This part ends the travel of a robot joint when the controller fails. It sits in a milled pocket, 66 × 26 mm and 12 deep with 8 mm corner radii, whose floor has two M8 tapped holes 22 mm either side of centre along its length. A cast lug comes along the pocket's length from either direction; its lower edge passes 24 mm above the pocket's mouth. Contact is timed for 9 mm either side of centre, including a soft cap with a 3 mm wall that is moulded to suit this part. An overrun brings up to 260 J. The castings must survive it with no more than 30 kN on the lug, and this part may be spoilt. Dry workshop; 900 a year.

The part has to absorb energy by bending, so I want ductile steel in one piece, with no weld or thread at the root. I mill it from normalised S355 flat bar and leave it soft.

The cap leaves 12 mm for the post along the travel. I make it 18 mm wide and 32 high, which puts 8 mm of it behind the lug. With a 3 mm root radius the lever is about 21 mm, so the post gives at 345 × 18 × 12² / 4 / 21 = 11 kN, taking S355's 345 MPa for bar over 16 mm thick, and then hardens. I estimate 13 mm of bend and 27 kN for 260 J, to be tested.

The foot is 65.9 × 25.9 × 12 mm, flush in the pocket with 0.05 mm of play a side, so the pocket's walls take the blow and the screws only hold it down. Two 9 mm holes with 18 mm countersinks keep the M8 heads out of the lug's way.

CAD program (OpenSCAD, mm):

```openscad
// Stop block. The origin is the middle of the foot's underside, on the pocket's floor; the pocket's mouth is at z = 12, and the lug travels along x.

$fn = 96;
eps = 0.01;

CLEAR = 9;  // M8
PLAY = 0.05;
STOP = [66, 26, 12];  // its foot lies flush in the pocket
STOP_R = 8;
STOP_AT = [[-22, 0], [22, 0]];
STOP_POST = [12, 18, 32];
POST_R = 3;
SINK_D = 18;  // countersink for ISO 10642 M8
STOP_FOOT = [STOP[0] - 2 * PLAY, STOP[1] - 2 * PLAY, STOP[2]];

// A rectangle with round corners, raised from z = 0.
module pad(w, h, r, height) {
    linear_extrude(height)
        offset(r = r)
            square([w - 2 * r, h - 2 * r], center = true);
}

// The post with a fillet around its root, standing on z = 0.
module post(w, h, r, height) {
    steps = 24;
    // radius and height at a corner, from the fillet's rim to the post's top
    edge = concat(
        [for (i = [0:steps]) let (a = 90 * i / steps) [2 * r - r * sin(a), r - r * cos(a)]],
        [[r, height]]
    );
    for (i = [0:len(edge) - 2])
        hull()
            for (x = [-1, 1], y = [-1, 1])
                translate([x * (w / 2 - r), y * (h / 2 - r), 0])
                    rotate_extrude()
                        polygon([[0, -1], [edge[i][0], -1], edge[i], edge[i + 1], [0, edge[i + 1][1]]]);
}

// A through hole with a 90 degree countersink, its mouth at z = 0.
module countersink_hole(d, sink_d, depth) {
    sink = (sink_d - d) / 2;
    translate([0, 0, -depth - eps])
        cylinder(d = d, h = depth + 2 * eps);
    translate([0, 0, -sink])
        cylinder(r1 = d / 2, r2 = sink_d / 2 + eps, h = sink + eps);
}

difference() {
    union() {
        pad(STOP_FOOT[0], STOP_FOOT[1], STOP_R, STOP_FOOT[2]);
        translate([0, 0, STOP_FOOT[2]])
            post(STOP_POST[0], STOP_POST[1], POST_R, STOP_POST[2]);
    }
    for (p = STOP_AT)
        translate([p[0], p[1], STOP_FOOT[2]])
            countersink_hole(CLEAR, SINK_D, STOP_FOOT[2]);
}
```
